An ankle exerciser needs the support that its foot rests on and is rocked by, through 95° and with up to 35 N m. Taking the ankle axis as datum, it runs on 14 mm bushes on that axis, between walls 127 mm apart, and the sole lies 73 mm below it on 3 mm of foam. Feet are up to 95 mm wide, with 4 mm of foam on each side, and a resting leg adds 150 N. A 5 mm steel plate that takes the drive's thrust closes the rear end, its back 38 mm behind the axis. Two 40 mm straps leave each side, at 16 mm forward and 40 down, heading 48° above forward, and at 107 forward and 50 down, heading 80°. The machine tends to tip backwards, so weight here does no harm; 3,000 are needed a year.

The thrust comes in through a steel plate, so I make the tray of steel too and weld them. Its weight, ahead of the axis, also works against tipping.

It is a U of 3 mm sheet, laser-cut and folded, 120 mm wide and 262 mm long. That leaves 106 mm between the side foams for a 95 mm foot, and 3.5 mm to each neighbouring wall. The sides rise into ears of 32 mm radius round the bushes, and fall from about 49 mm high at the instep to 18 mm at the toes. They stiffen the floor over its whole length while leaving the toes easy to reach.

Each strap slot, 42 × 4 mm, lies square to its strap's heading, so the webbing pulls evenly across its width. The front one runs parallel to the side's top edge, with a bar of nearly 7 mm above it. The bush seats are reamed after welding, because the heat would pull them out of line.

The model, in CadQuery:

```python
"""Foot tray."""

import cadquery as cq

T = 3  # sheet thickness
BEND_R = 3
EAR_R = 32
BUSH_OD = 14
TRAY_Y = 60
SOLE_Z, HEEL_X, TOE_X, HEEL_TOP = -79, -38, 224, -53
SLOT_L, SLOT_W = 42, 4
STRAPS = {
    "instep": dict(slot=(16, -40), way=48),
    "forefoot": dict(slot=(107, -50), way=80),
}
REACH = TRAY_Y + 1


def side_plane():
    """The side view, starting just outside one wall and facing the other."""
    return cq.Workplane("XZ", origin=(0, REACH, 0))


def round_off(body, corners):
    """Fillets the crosswise edge nearest to each (x, z, radius)."""
    for x, z, radius in corners:
        body = body.edges("|Y").edges(cq.selectors.NearestToPointSelector((x, 0, z))).fillet(radius)
    return body


def channel(half, floor, top, thickness, radius):
    """A U about y = 0: outer half width, outer face of its floor, end of its legs, inside radius."""
    return (
        cq.Workplane("YZ", origin=(HEEL_X, 0, 0))
        .center(0, (floor + top) / 2)
        .rect(2 * half, top - floor)
        .extrude(TOE_X - HEEL_X)
        .edges("|X and <Z")
        .fillet(radius + thickness)
        .faces(">Z or <X or >X")
        .shell(-thickness)
    )


def tray_outline():
    side = (
        side_plane()
        .polyline([
            (HEEL_X, SOLE_Z - 1), (TOE_X, SOLE_Z - 1), (TOE_X, -61), (38, -29.5),
            (26, -5), (-20, -15), (HEEL_X, HEEL_TOP),
        ])
        .close()
        .extrude(2 * REACH)
    )
    side = round_off(side, [(TOE_X, -61, 10), (38, -29.5, 16), (HEEL_X, HEEL_TOP, 8)])
    side = side.union(side_plane().circle(EAR_R).extrude(2 * REACH))
    return round_off(side, [(30, -12, 6), (-23, -22, 10)])


tray = channel(TRAY_Y, SOLE_Z, 2 * EAR_R, T, BEND_R).intersect(tray_outline())
tray = tray.cut(side_plane().circle(BUSH_OD / 2).extrude(2 * REACH))
for strap in STRAPS.values():
    tray = tray.cut(
        side_plane()
        .pushPoints([strap["slot"]])
        .slot2D(SLOT_L, SLOT_W, strap["way"] + 90)
        .extrude(2 * REACH)
    )

result = tray
```
